When a cold vacuum pump warms up, a spring-loaded poppet must let its gas out from 21 kPa above atmosphere; this part encloses the poppet, guides it and backs its spring, on 300 pumps a year. It fits a mount with an M18 × 1 outside thread, 11 mm long, in front of a 25 mm shoulder: measured outward from that shoulder, the poppet's 14.5 mm head ends at 14 mm, its 6 mm shank at 27 mm and its 3.9 mm stem at 39 mm. The poppet may lift 3 mm, its spring (7.5 mm outside, 0.2 N/mm) must be held at 16 mm to press with 1.9 N on a 91 mm² seal, and the gas, damp and up to 80 °C, leaves along the axis, where 83 mm are free beyond the shoulder.

The spring's length sets the opening pressure, so the web behind it must lie 14 + 16 = 30 mm from the shoulder. The body's end face stops on the shoulder, which leaves nothing to adjust. An error of 1 mm would shift the opening by 0.2 N / 91 mm² = 2.2 kPa.

The same web stops the shank after 30 − 27 = 3 mm. It is 8 mm thick, and its 4 mm hole guides the stem with 0.1 mm of play. Six 2.5 mm holes on a 9 mm circle pass the gas. They begin 3.25 mm from the axis, so the shank does not cover them when the poppet is open, and the spring rests on the metal between them.

I turn the body from stainless 304 bar, because the gas is damp, and drill the holes on the mill. The 17 mm bore leaves 1.25 mm round the poppet's head. Over the thread the wall is 2 mm. A 15 mm nipple, bored 12 mm, forms the outlet.

The part in FreeCAD (millimetres):

```python
"""Relief body; z runs outward, and the mount's shoulder is at z = 19."""

from math import cos, radians, sin
import FreeCAD as App
import Part
from FreeCAD import Vector

PITCH = {3: 0.5, 4: 0.7, 5: 0.8, 6: 1, 8: 1.25, 10: 1, 12: 1.75, 14: 1.5, 16: 1, 18: 1, 24: 1.5}
RELIEF_D = 25
RELIEF_WAIST = 22
RELIEF_NIPPLE = 15
RELIEF_JOINT = 19
RELIEF_STEP = 37
RELIEF_END = 57
RELIEF_L = 67
RELIEF_SEAT = 30
RELIEF_WEB = 49
RELIEF_M = 18
RELIEF_OUTLET, RELIEF_PORT, RELIEF_PCD = 12, 2.5, 9
POPPET_STEM = 4


def polar(r, angle):
    return r * cos(radians(angle)), r * sin(radians(angle))


def circle_of(pcd, count, start=0):
    return [polar(pcd / 2, start + 360 * k / count) for k in range(count)]


CENTRE = [(0, 0)]
RELIEF_PORTS = circle_of(RELIEF_PCD, 6, 30)


def boss(d, z0, z1):
    return Part.makeCylinder(d / 2, z1 - z0, Vector(0, 0, z0))


def bore(shape, d, z0, z1, at=CENTRE):
    for x, y in at:
        shape = shape.cut(Part.makeCylinder(d / 2, z1 - z0, Vector(x, y, z0)))
    return shape


def core(m):
    return round(m - PITCH[m] + 0.01, 1)


def rim(shape, d, z):
    return [
        e for e in shape.Edges
        if isinstance(e.Curve, Part.Circle)
        and abs(2 * e.Curve.Radius - d) < 0.01
        and (e.Curve.Center - Vector(0, 0, z)).Length < 0.01
    ]


def bevel(shape, d, z, size):
    return shape.makeChamfer(size, rim(shape, d, z))


part = boss(RELIEF_WAIST, RELIEF_JOINT, RELIEF_STEP)
part = part.fuse(boss(RELIEF_D, RELIEF_STEP, RELIEF_END))
part = part.fuse(boss(RELIEF_NIPPLE, RELIEF_END, RELIEF_L)).removeSplitter()
part = bevel(part, RELIEF_D, RELIEF_END, 2)
part = bore(part, core(RELIEF_M), RELIEF_JOINT, RELIEF_WEB)
part = bore(part, RELIEF_M, RELIEF_JOINT, RELIEF_SEAT + 2)
part = bore(part, POPPET_STEM, RELIEF_WEB, RELIEF_END)
part = bore(part, RELIEF_PORT, RELIEF_WEB, RELIEF_END, RELIEF_PORTS)
part = bore(part, RELIEF_OUTLET, RELIEF_END, RELIEF_L)

result = part.removeSplitter()
Part.show(result)
```
